- Eight RJ45 ports to IEC 60603-7 in one body, latches up, pitch 15.9 mm; 60,000 a year, UL 94 V-0.
- Datum: middle port gap x, panel face y, board top z.
- Plug: 11.68 wide, catch at y 2.4, stop at y 8.5; latched, it holds 75 N.
- Panel window: 128.4 × 14.2, from z −0.3.
- Board: 1.6 thick, two 2.8 locating holes at x ±47.7, y 8.5.
- A 0.2 metal shield snaps over front, roof and ends, by a window in each end at y 6.8–8.75, z 4.95–8.45. Two fingers a port, 2.6 wide at z 6.5, bend into the mouth's sides, to y 5.2.
- One contact insert a port, from behind: 9.2 wide, 1.5 high, front y 7; runners to x ±6.1, z 1.1–2, barbs to ±6.6 at y 3.2–3.6.
- Its eight arms, pitch 1.016, 0.5 thick, rise from z 2.7 at y 3 to z 4.5 at y 9.2, and need preloading.
- Terminals start at y 19.8.

Sixty thousand bodies with eight detailed mouths call for moulding, and for a mould without slides. I use PBT-GF30 V0, which is stiff and stands soldering.

- **Parting:** at the plug's stop, y 8.5. The mouths and the hollows beside them draw forward, the rest rearward. The two 2.5 mm pegs lie on this line, so they release too.
- **Catches:** cores from behind form the room for the latch. At 75 N each catch carries 37.5 / (1.1 × 2.2) = 15.5 MPa.
- **Large cores that pass the other half's steel** shut at 3 degrees, so that they do not scrape; the mouths and outer walls have 0.5.
- **Mouth:** 12.0 wide at the face, so the draft still leaves the plug room at its stop.
- **Contacts:** a bar behind the stop holds the arms down, and grooves 0.65 wide in the sill guide their tips.
- **Webs** between ports are cored from the rear to keep walls even.
- **Nubs** on both ends hold the shield.

The model, in CadQuery:

```python
"""Jack housing."""

from math import cos, radians, tan
import cadquery as cq

PORT_PITCH = 15.9
PORTS = [PORT_PITCH * (i - 3.5) for i in range(8)]
WEBS = [x + PORT_PITCH / 2 for x in PORTS[:-1]]
BOARD_T = 1.6
TAIL, POINT = BOARD_T + 0.7, 0.5  # of what is soldered through the board
JACK_L, JACK_H = len(PORTS) * PORT_PITCH, 13.4
JACK_D, DRAFT = 18.5, 0.5
SHUT_OFF = 3  # degrees to the pull at which the mould's halves shut on each other
MOUTH_W, MOUTH_H, MOUTH_Z = 11.9, 6.8, 3.1
MOUTH_TOP = MOUTH_Z + MOUTH_H
LATCH_W, LATCH_TOP, KEY_W, KEY_TOP = 6.3, 11.3, 4.06, 12.4
CATCH_Y, STOP_Y = 2.4, 8.5  # the latch's catch and the plug's stop
SILL_Y, WELL_W, COMB_SLOT = 3.8, 8.2, 0.65  # grooves in the sill guide the contacts' tips
BAR_END, BAR_TOP = 10.3, 6.6  # a bar behind the stop holds the contacts down
PEG_D, PEG_L, PEG_X = 2.5, TAIL + 0.6, WEBS[::6]  # the pegs find the board before the tails do
NUB_L, NUB_W, NUB_H = 1.5, 3, 0.4
POCKET_W, POCKET_STEM = 6.3, 4.4
SHIELD_T, SHIELD_R = 0.2, 0.2
FINGER_W = 2.6
FINGER_Z = 6.5
FINGER_ROOT = 7.1
FINGER_SLIT = 0.4
FINGER_L = 5.2
CONTACT_PITCH = 1.016
CONTACT_T = 0.5
ARM_TIP, ARM_SLOPE, KINK_Y, KINK_Z = 3, 16, 9.2, 4.5  # a plug bends the arm steeper, within the 13 to 24 degrees of IEC 60603-7
SHORT, STRAIGHT, LONG = (15, -1, 34), (16, 0, 20), (17, 1, 0)  # row of the tail, its step aside in pitches, slope at the crossing
CONTACTS = {1: SHORT, 2: LONG, 3: STRAIGHT, 4: SHORT, 5: LONG, 6: STRAIGHT, 7: SHORT, 8: LONG}
PINS = {n: (CONTACT_PITCH * (4.5 - n + step), row) for n, (row, step, _) in CONTACTS.items()}
CARRIER_W, CARRIER_FRONT, CARRIER_T = 9.2, 7, 1.5
RUNNER_X, RUNNER_Z, RUNNER_T = 6.1, 1.1, 0.9
BARB = 0.5


def mirrored(points):
    """A line that is symmetric about x = 0, from its right half."""
    return [(-x, *rest) for x, *rest in reversed(points)] + points


def across(width, middle=0):
    return middle - width / 2, middle + width / 2


def on_arm(y):
    return KINK_Z + (y - KINK_Y) * tan(radians(ARM_SLOPE))


def span(x, y, z):
    """A box between two values of x, y and z."""
    middle = (sum(x) / 2, sum(y) / 2, sum(z) / 2)
    return cq.Workplane("XY", origin=middle).box(*(abs(b - a) for a, b in (x, y, z)))


def drafted(width, z, y, angle=DRAFT):
    """A block between two heights that tapers by the mould's draft from the first y to the second."""
    height = z[1] - z[0]
    taper = 2 * abs(y[1] - y[0]) * tan(radians(angle))
    return (
        cq.Workplane("XZ", origin=(0, y[0], sum(z) / 2))
        .rect(width, height)
        .workplane(offset=y[0] - y[1])
        .rect(width - taper, height - taper)
        .loft()
    )


def shutting(width, z, y):
    """A core from the rear, as wide as its nose. From the first y to the second it shuts on the mould's other half, so its sides and underside lean more."""
    rear = width + 2 * (y[1] - y[0]) * tan(radians(SHUT_OFF)) + 2 * (JACK_D - y[1]) * tan(radians(DRAFT))
    return drafted(width, z, (y[0], JACK_D), -SHUT_OFF).intersect(drafted(rear, (z[0] - 1, z[1]), (JACK_D, y[0])))


def repeated(part, xs):
    """Copies of a part at several x."""
    return cq.Workplane("XY").pushPoints([(x, 0) for x in xs]).eachpoint(lambda loc: part.val().moved(loc))


def port_front():
    """The hollows of one port that open to the front."""
    port = (
        drafted(MOUTH_W + 0.1, (MOUTH_Z - 0.05, MOUTH_TOP + 0.05), (SHIELD_T, STOP_Y))  # wider at the face, so that the draft leaves the plug room
        .union(span(across(WELL_W), (STOP_Y, BAR_END), (BAR_TOP, MOUTH_TOP - 0.1)))  # room for the plug's nose
        .union(span(across(LATCH_W), (SHIELD_T, CATCH_Y), (MOUTH_Z + 1, LATCH_TOP)))
        .union(span(across(KEY_W), (SHIELD_T, CATCH_Y), (MOUTH_Z + 1, KEY_TOP)))
        .union(drafted(2 * FINGER_ROOT, across(FINGER_W + 2 * FINGER_SLIT, FINGER_Z), (SHIELD_T, FINGER_L + 0.6)))  # room for the shield's fingers
    )
    for side in (1, -1):  # windows for the carrier's barbs
        port = port.union(
            span((side * (CARRIER_W / 2 - 0.1), side * (RUNNER_X + BARB + 0.25)), (SHIELD_T, SILL_Y), (RUNNER_Z - 0.1, RUNNER_Z + RUNNER_T + 0.1))
        )
    return port


def port_rear():
    """The hollows of one port that open to the rear."""
    land = [(y, on_arm(y) + CONTACT_T / 2 / cos(radians(ARM_SLOPE))) for y in (STOP_Y, KINK_Y - 0.2)]
    well = shutting((len(PINS) - 1) * CONTACT_PITCH + COMB_SLOT, (-0.1, MOUTH_TOP), (SILL_Y, STOP_Y))  # the contacts' well
    bar = (  # it passes under the bar
        cq.Workplane("YZ")
        .polyline([(SILL_Y, MOUTH_Z + 0.1), *land, (BAR_END, BAR_TOP - 0.6), (BAR_END, JACK_H), (SILL_Y, JACK_H)])
        .close()
        .extrude(WELL_W, both=True)
    )
    groove = (  # grooves in the sill
        cq.Workplane("YZ")
        .polyline([(ARM_TIP - 0.3, 0), (SILL_Y, -0.1), (SILL_Y, MOUTH_Z + 0.1), (ARM_TIP - 0.3, MOUTH_Z)])
        .close()
        .extrude(COMB_SLOT / 2, both=True)
    )
    return (
        well.cut(bar)
        .union(repeated(groove, [CONTACT_PITCH * (i - (len(PINS) - 1) / 2) for i in range(len(PINS))]))
        .union(shutting(LATCH_W, (MOUTH_TOP - 0.1, KEY_TOP + 0.12), (CATCH_Y, BAR_END)))  # behind the catches
        .union(shutting(CARRIER_W + 0.15, (-0.1, CARRIER_T), (CARRIER_FRONT, STOP_Y)))  # the carrier's slot and stop
        .union(drafted(2 * RUNNER_X + 0.45, (RUNNER_Z - 0.22, RUNNER_Z + RUNNER_T + 0.22), (JACK_D, SILL_Y)))  # grooves for the runners
    )


def web_pocket():
    """Cores the wall between two ports from the rear."""
    return drafted(POCKET_W, (MOUTH_TOP + 1, KEY_TOP), (JACK_D, CATCH_Y + 2)).union(
        drafted(POCKET_STEM, (MOUTH_Z + 0.3, MOUTH_TOP + 1.5), (JACK_D, STOP_Y + 1.3))
    )


pegs = (
    cq.Workplane("XY", origin=(0, 0, -PEG_L))
    .pushPoints([(x, STOP_Y) for x in PEG_X])
    .circle(PEG_D / 2)
    .extrude(PEG_L + 0.5)
)
nubs = (  # nubs that hold the shield
    cq.Workplane("XY", origin=(0, 0, JACK_H / 2))
    .polyline(mirrored([(JACK_L / 2 - 0.1, STOP_Y - NUB_L), (JACK_L / 2 + NUB_H, STOP_Y - 0.3), (JACK_L / 2 + NUB_H, STOP_Y)]))
    .close()
    .extrude(NUB_W / 2, both=True)
)

housing = (
    drafted(JACK_L, (0, JACK_H), (STOP_Y, SHIELD_T))  # parted at the plug's stop
    .union(drafted(JACK_L, (0, JACK_H), (STOP_Y, JACK_D)))
    .faces("<Y")
    .edges()
    .chamfer(SHIELD_R)
    .union(pegs)
    .edges("<Z")
    .chamfer(POINT)
    .union(nubs)
    .cut(repeated(port_front(), PORTS))
    .cut(repeated(port_rear(), PORTS))
    .cut(repeated(web_pocket(), WEBS))
)

result = housing
```
